Six of these close the front of a mower's deck in a row at 155 mm pitch: they let standing grass in and hold back stones that the blades throw at up to 94 m/s. Each is gripped by one M6 screw between a level steel face above and a 25 mm wide strip below. From the screw at that face, the deck's front lip ends 48 mm ahead and 3 mm up, and the blades turn 94 mm below; grass, stones and wash water bend the piece all day, and 1,200 are needed a year.

It must give way to grass and spring back, so it is 5 mm natural rubber. A fabric ply is moulded in, because plain rubber can be pierced by a thrown stone or tear at the screw. The clamping face is level, and flat sheet held there would stick out forward. The flap is therefore moulded with its bend and hangs down by itself; 1,200 a year justify a simple two-part mould.

It hangs 104 mm, about 10 mm below the blades. At the top a roll bulges 9 mm forward to lie under the edge of the deck's lip, where it covers the gap. Below the roll the front face steps back to 39 mm ahead of the screw.

The width is 152 mm, so neighbours hang 3 mm apart and move freely. A pin in the mould forms the 7 mm screw hole.

CAD program (build123d, mm):

```python
"""Flap. Cured in this shape, so that it hangs in front of the blades by itself. The origin is on its top, at the screw."""

from build123d import *

FLAP_PITCH = 155
FLAP_T = 5
FLAP_FRONT = -601
FLAP_TOP = -22
FLAP_LOW = -126
FLAP_SCREW_Y = -562
ROLL_OUT, ROLL_H, ROLL_R = 9, 19, 6  # the rolled top of a flap


def outline(*corners):
    """A face through corners (x, y), or (x, y, radius) where one is rounded."""
    with BuildSketch() as face:
        Polygon(*[c[:2] for c in corners], align=None)
        for corner in corners:
            if len(corner) > 2:
                fillet(face.vertices().sort_by_distance(corner[:2])[0], corner[2])
    return face.sketch


def folded(points, t, r=None):
    """The section of a folded sheet: points trace one face, and the metal lies to their left."""
    r, points = r or t, [Vector(*p) for p in points]
    ways = [(b - a).normalized() for a, b in zip(points, points[1:])]
    near, far = [], []
    for point, a, b in zip(points, [ways[0], *ways], [*ways, ways[-1]]):
        across = point + Vector(0, 0, 1).cross(a + b) * (t / (1 + a.dot(b)))
        turn = a.cross(b).Z
        radii = ((), ()) if abs(turn) < 1e-9 else ((r + t,), (r,)) if turn > 0 else ((r,), (r + t,))
        near.append((point.X, point.Y, *radii[0]))
        far.append((across.X, across.Y, *radii[1]))
    return outline(*near, *reversed(far))


def holes(d, places, depth, plane=Plane.XY):
    """Holes from plane along its normal."""
    add([Solid.make_cylinder(d / 2, depth, plane.shift_origin(plane.from_local_coords(p))) for p in places], mode=Mode.SUBTRACT)


FLAP_FACE, FLAP_HOLE = FLAP_FRONT - FLAP_SCREW_Y, 7
FLAP_SECTION = [(15, 0), (FLAP_FACE - ROLL_OUT, 0), (FLAP_FACE - ROLL_OUT, -ROLL_H), (FLAP_FACE, -ROLL_H - 11), (FLAP_FACE, FLAP_LOW - FLAP_TOP)]

with BuildPart() as p:
    extrude(Plane.YZ * folded(FLAP_SECTION, FLAP_T, ROLL_R), FLAP_PITCH / 2 - 1.5, both=True)
    holes(FLAP_HOLE, [(0, 0)], FLAP_T, Plane.XY.offset(-FLAP_T))

result = p.part
```
